Four of these pieces join the frame plate of a small quadcopter to its moulded guard, 11 mm below. With the datum on the guard's top face, each stands on a polycarbonate boss 5.8 mm across with a 2.2 mm hole. An M2 screw comes up through that hole and reaches 3 mm past the face. Another comes down through the plate and reaches up to 4 mm below the plate's underside, where the plate's ear is only 5 mm wide. Screws are tightened to 0.1 N m, and the polycarbonate should not carry more than 20 MPa for years. Mass counts, and the maker needs 8,000 a year.

Clamping decides the shape. An M2 screw at 0.1 N m pulls with about 0.1 / (0.2 x 0.002) = 250 N. A plain 3.5 mm post over a 2.2 mm hole would press on the polycarbonate with 43 MPa. A foot 5.5 mm across and 0.6 mm thick brings that down to 13 MPa and still sits inside the boss.

Above the foot the shank stays at 3.5 mm, which keeps it light and within the plate's ear. The length is 11 mm. One M2 thread runs right through, since the two screws take up 7 mm and cannot meet.

I turn it from 6061-T6 bar in one chucking, foot included, then tap and anodise it. The upper edge is broken by 0.2 mm.

The model, in CadQuery:

```python
"""Standoff."""

import cadquery as cq

M2 = 2
STANDOFF_D, STANDOFF_L, EDGE_BREAK = 3.5, 11, 0.2
FLANGE_D, FLANGE_T = 5.5, 0.6  # the foot of a standoff spreads 0.1 N m of an M2 screw to 13 MPa on the guard


def flanged(bore, shank, length):
    """The outside of a sleeve with a flange at z = 0, from the bore round to the bore."""
    return [(bore / 2, 0), (FLANGE_D / 2, 0), (FLANGE_D / 2, FLANGE_T), (shank / 2, FLANGE_T), (shank / 2, length - EDGE_BREAK), (shank / 2 - EDGE_BREAK, length), (bore / 2, length)]


profile = flanged(M2, STANDOFF_D, STANDOFF_L)

result = cq.Workplane("XZ").polyline(profile).close().revolve(360, (0, 0), (0, 1))
```
